Twelve of these sit on the teeth of a water-cooled motor's core, and each must give ten turns. Radii are from the motor's axis, heights from its mounting face.

- The coated tooth is 2.7 mm wide and runs from 12.85 to 33.1 mm in height.
- Winding room runs from radius 7.65 to 12.75 mm. The next tooth, with the same winding, stands at 30°.
- Resin covers the end turns, which must stay below 35.8 mm.
- Both wire ends come out toward the mounting face, to 10.1 mm, where links join the coils.
- Current is 9.7 A continuous and 15 A peak. Resistance is at most 40 mΩ cold.
- The tooth's coat and the resin keep salt water away.
- Yearly need: 24,000.

Resistance sets the wire. Ten turns take about 0.52 m, and 0.56 mm copper gives 0.52 × 0.0172 / 0.246 = 36 mΩ. A 0.5 mm wire would give 46 mΩ and miss the limit. Over its enamel the wire is 0.6 mm.

It is bent round the tooth turn by turn, with a half circle over each end. Seven turns go outward at 0.64 mm pitch, starting 7.9 mm out along the tooth, which nearly fills the depth of the slot. The other three come back over the outermost ones, where the slot is widest, and leave 0.5 mm to the same layer of the next coil. An even number of layers also brings the finish back inward, to 10.5 mm out along the tooth.

Both ends run straight down to 10.1 mm, one on each side of the tooth, clear for the links. The end turns reach 35.7 mm.

The model, in FreeCAD:

```python
"""Coil."""

import FreeCAD as App
import Part
from FreeCAD import Vector

SHEET_T = 0.35
SHEETS = 57  # stacked to height, with a sheet fewer if film and glue ask for it
CORE_Z = 13
CORE_L = SHEETS * SHEET_T
TOOTH_W = 2.4
POWDER_T = 0.15
WIRE_D = 0.6
WIRE_PITCH = 0.64
LAYER_TURNS = (7, 3)
FIRST_TURN = 7.9  # from the axis
CROSS_STEP = 0.1  # room for the turn that climbs to the second layer
TAIL_Z = 10.1


def coil_runs():
    """The wire's straight runs along the tooth on +x, as (start, end), in the order of winding."""
    layer_rise = (WIRE_D + WIRE_PITCH) / 2
    side = TOOTH_W / 2 + POWDER_T + layer_rise / 2
    first, second = (2 * turns for turns in LAYER_TURNS)
    steps = [FIRST_TURN + k * WIRE_PITCH / 2 for k in range(first)]
    steps[-1] += CROSS_STEP
    places = [(x, side) for x in steps] + [(x, side + layer_rise) for x in steps[::-1][:second]]
    runs = []
    for k, (x, y) in enumerate(places):
        low = TAIL_Z if k in (0, len(places) - 1) else CORE_Z - POWDER_T
        high = CORE_Z + CORE_L + POWDER_T
        runs.append((Vector(x, y, high), Vector(x, y, low)) if k % 2 else (Vector(x, -y, low), Vector(x, -y, high)))
    return runs


def make_coil():
    runs = coil_runs()
    edges = [Part.LineSegment(*runs[0]).toShape()]
    for (before, turn), (start, end) in zip(runs, runs[1:]):
        radius = (start - turn).Length / 2
        crest = (turn + start) * 0.5 + (turn - before).normalize() * radius
        edges.append(Part.Arc(turn, crest, start).toShape())
        edges.append(Part.LineSegment(start, end).toShape())
    wire = Part.Wire(edges)
    profile = Part.Wire([Part.makeCircle(WIRE_D / 2, runs[0][0], Vector(0, 0, 1))])
    return wire.makePipeShell([profile], True, False)


result = make_coil()
Part.show(result)
```
